Dust must stay out of the pulley bearings of a picking robot, whose housings have open bores at the side. Each bore ends in a round recess, 50 mm in diameter and 2.5 mm deep from the housing's face, with a 0.5 mm lead-in at its mouth; the lowest 1.5 mm of the recess widens to 51.4 mm, and its floor is a ring outside an opening of 43 mm at most. The disc goes in by hand, comes out with a blade, may not stand proud, carries no load, and is needed 540 times a year.

A soft snap-in cap does this without screws. I mould it in TPU, which gives enough for the rim to pass the recess's mouth and spring out again.

The rim is 49.8 mm in diameter, 0.1 mm clear all round. A bead on it reaches 50.8 mm. It must squeeze by 0.4 mm a side at the 50 mm mouth, and then sits free in the 51.4 mm groove. The bead's crest lies 0.9 mm above the floor, with a slope on both sides, so the disc goes in and comes out.

The rim is 2.5 mm deep and stands on the floor, which brings the face flush with the housing. Behind the face the wall is only 1.3 mm, close to the rim's 1.2 mm, so that it cools evenly. The two mould halves part at the bead's crest, and nothing is undercut.

CAD program (OpenSCAD, mm):

```openscad
// Sealing disc. A dust cap with a bead round its rim.

$fn = 180;

DISC = 50;
DISC_DEPTH = 2.5;
DISC_WALL = 1.3;
SNAP_PLAY = 0.1;
BARB = 0.5;
BARB_CREST = 0.9;
SNAP_GROOVE = [0.7, 1.5];

r = DISC / 2 - SNAP_PLAY;

// The section of a round piece about z, from [radius, z] corners.
module half_section(points) {
    polygon(points);
}

module disc() {
    rotate_extrude()
        half_section([
            [0, 0],
            [r, 0],
            [r, SNAP_GROOVE[1] - DISC_DEPTH],
            [r + BARB, BARB_CREST - DISC_DEPTH],
            [r, -DISC_DEPTH],
            [r - 1.2, -DISC_DEPTH],
            [r - 1.3, -DISC_WALL],
            [0, -DISC_WALL]
        ]);
}

disc();
```
